Housing for the toothed-belt pulley at the end of a linear axis. Datum: the pulley's axis, at mid-width; x toward the beam, y along the axis, z up. The pulley turns in two bearings, 50 × 80 × 16, whose inner faces lie at y = ±18.9. The belt is 32 wide, its back 36.1 from the axis, and leaves toward the beam with a total pull of 7,940 N; a new belt is fed round blind. A gearbox must fit either side, on faces at y = ±40: spigot 80 diameter and up to 2.5 high, four M8 screws on a 110 circle, 91 N m. At x = 49.5 the head meets an end plate, with M6 screws at (y, z) = (±23.5, 18) and (±30, −30), reaching 8 in, 5 mm dowels at (±31, 28), and stud ends standing 3 proud at (±29, 39). Nothing may rise above z = 50. 400 a year.

Bearings and gearbox spigot share the same 80 mm, so one 80 H7 bore straight through serves all of them, and both bearing seats can be cut in one set-up and stay in line. A circlip groove starts 2.5 mm inside each face; what lies outside it is the spigot's recess. Each bearing presses on its seat with 3,970 / (80 × 16) = 3.1 MPa.

The block is 99 × 99 × 80, which leaves 9.5 mm of wall round the bore and room in the corners for M8 threads 16 deep. The belt enters through a pocket 37 wide and 78 high. Its sides stop 0.4 mm short of the bearings, so the seats stay whole, and its mouth is chamfered 1.2 mm for a new belt. The M6 threads are only 9.5 deep, because the upper ones point at the bore.

I mill it from 6061-T6 billet. A casting would need every one of these faces machined as well.

The model, in CadQuery:

```python
"""Head. About the pulley's axis, which is Y; the end plate lies on its +X face."""

import math
import cadquery as cq

WIDTH = 80
PULLEY_Z = 81
EDGE = 0.5  # broken edges and lead-ins
TAP_DRILL = {4: 3.3, 5: 4.2, 6: 5.0, 8: 6.8, 10: 8.5}
CARBIDE_POINT = 140
MOUTH = 0.2  # chamfer of a tapped or reamed hole
REAM_STOCK = 0.2
HEAD = 99
HEAD_CORNER = 10
GEARBOX_CIRCLE = 110
GEARBOX_SCREW, GEARBOX_THREAD, GEARBOX_DRILLED = 8, 16, 19
PILOT_DEPTH = 2.5
CLIP_GROOVE_D, CLIP_GROOVE_W = 83.5, 2.65  # DIN 472, 80 bore
BELT_POCKET_W, BELT_POCKET_H, BELT_POCKET_DEPTH = 37, 78, 42
POCKET_CORNER = 6.5
HEAD_SCREW = 6
HEAD_THREAD = 9.5
HEAD_DRILLED = 11.2
HEAD_SCREWS_UPPER = [(-23.5, 99), (23.5, 99)]
HEAD_SCREWS_LOWER = [(-30, 51), (30, 51)]
HEAD_SCREWS = HEAD_SCREWS_UPPER + HEAD_SCREWS_LOWER
DOWEL_D = 5
DOWEL_REAMED = 6.5
DOWEL_DRILLED = 8
DOWEL_TIGHT = 4.98
DOWELS = [(-31, 109), (31, 109)]
FUNNEL = 1.2  # leads the belt's end into the head's pocket
BUMPER_Y = 29
BUMPER_Z = 120
STUD_ROOM_D, STUD_ROOM_DEPTH = 7, 4.5  # in the head, for the stud's end
BUMPERS = [(-BUMPER_Y, BUMPER_Z), (BUMPER_Y, BUMPER_Z)]
BEARING_D = 80


def tan(degrees):
    return math.tan(math.radians(degrees))


def stepped_hole(d, depth, drill, drilled):
    """The room of a tapped or reamed hole: chamfered mouth at z = 0, finished size, then the drill and its point."""
    point = drill / 2 / tan(CARBIDE_POINT / 2)
    return (
        cq.Workplane("XZ")
        .polyline([(0, 0), (d / 2 + MOUTH, 0), (d / 2, -MOUTH), (d / 2, -depth), (drill / 2, -depth),
                   (drill / 2, -drilled), (0, -drilled - point)])
        .close()
        .revolve(360, (0, 0), (0, 1))
        .val()
    )


def tapped_hole(size, depth, drilled):
    return stepped_hole(size, depth, TAP_DRILL[size], drilled)


def dowel_hole(d):
    return stepped_hole(d, DOWEL_REAMED, DOWEL_D - REAM_STOCK, DOWEL_DRILLED)


def at_points(points, hole):
    """The hole's room at each point of a workplane."""
    return points.eachpoint(lambda loc: hole.moved(loc), True)


head = (
    cq.Workplane("XY")
    .box(HEAD, WIDTH, HEAD)
    .edges("|Y and <X")
    .fillet(HEAD_CORNER)
    .cut(cq.Workplane("XZ").circle(BEARING_D / 2).extrude(WIDTH, both=True))
)
head = (
    head.faces("<Y or >Y")
    .edges()
    .filter(lambda edge: edge.Center().x < HEAD / 2 - EDGE)
    .chamfer(EDGE)
)

gearbox_hole = tapped_hole(GEARBOX_SCREW, GEARBOX_THREAD, GEARBOX_DRILLED)
for side in ("XZ", "ZX"):
    groove = (
        cq.Workplane(side)
        .workplane(offset=WIDTH / 2 - PILOT_DEPTH)
        .circle(CLIP_GROOVE_D / 2)
        .extrude(-CLIP_GROOVE_W)
    )
    corners = (
        cq.Workplane(side)
        .workplane(offset=WIDTH / 2)
        .polarArray(GEARBOX_CIRCLE / 2, 45, 360, 4)
    )
    head = head.cut(groove).cut(at_points(corners, gearbox_hole))

belt_pocket = (
    cq.Workplane("YZ", origin=(HEAD / 2, 0, 0))
    .rect(BELT_POCKET_W, BELT_POCKET_H)
    .extrude(-BELT_POCKET_DEPTH)
    .edges("|X")
    .fillet(POCKET_CORNER)
)
head = (
    head.cut(belt_pocket)
    .faces(">X")
    .edges(cq.selectors.BoxSelector(
        (HEAD / 2 - 1, -BELT_POCKET_W / 2 - 1, -BELT_POCKET_H / 2 - 1),
        (HEAD / 2 + 1, BELT_POCKET_W / 2 + 1, BELT_POCKET_H / 2 + 1),
    ))
    .chamfer(FUNNEL)
)


def plate_face():
    """The +X face, with heights counted as in the hole lists."""
    return cq.Workplane("YZ", origin=(HEAD / 2, 0, -PULLEY_Z))


head = (
    head.cut(at_points(plate_face().pushPoints(HEAD_SCREWS), tapped_hole(HEAD_SCREW, HEAD_THREAD, HEAD_DRILLED)))
    .cut(at_points(plate_face().pushPoints(DOWELS), dowel_hole(DOWEL_TIGHT)))
    .cut(plate_face().pushPoints(BUMPERS).circle(STUD_ROOM_D / 2).extrude(-STUD_ROOM_DEPTH))
)

result = head
```
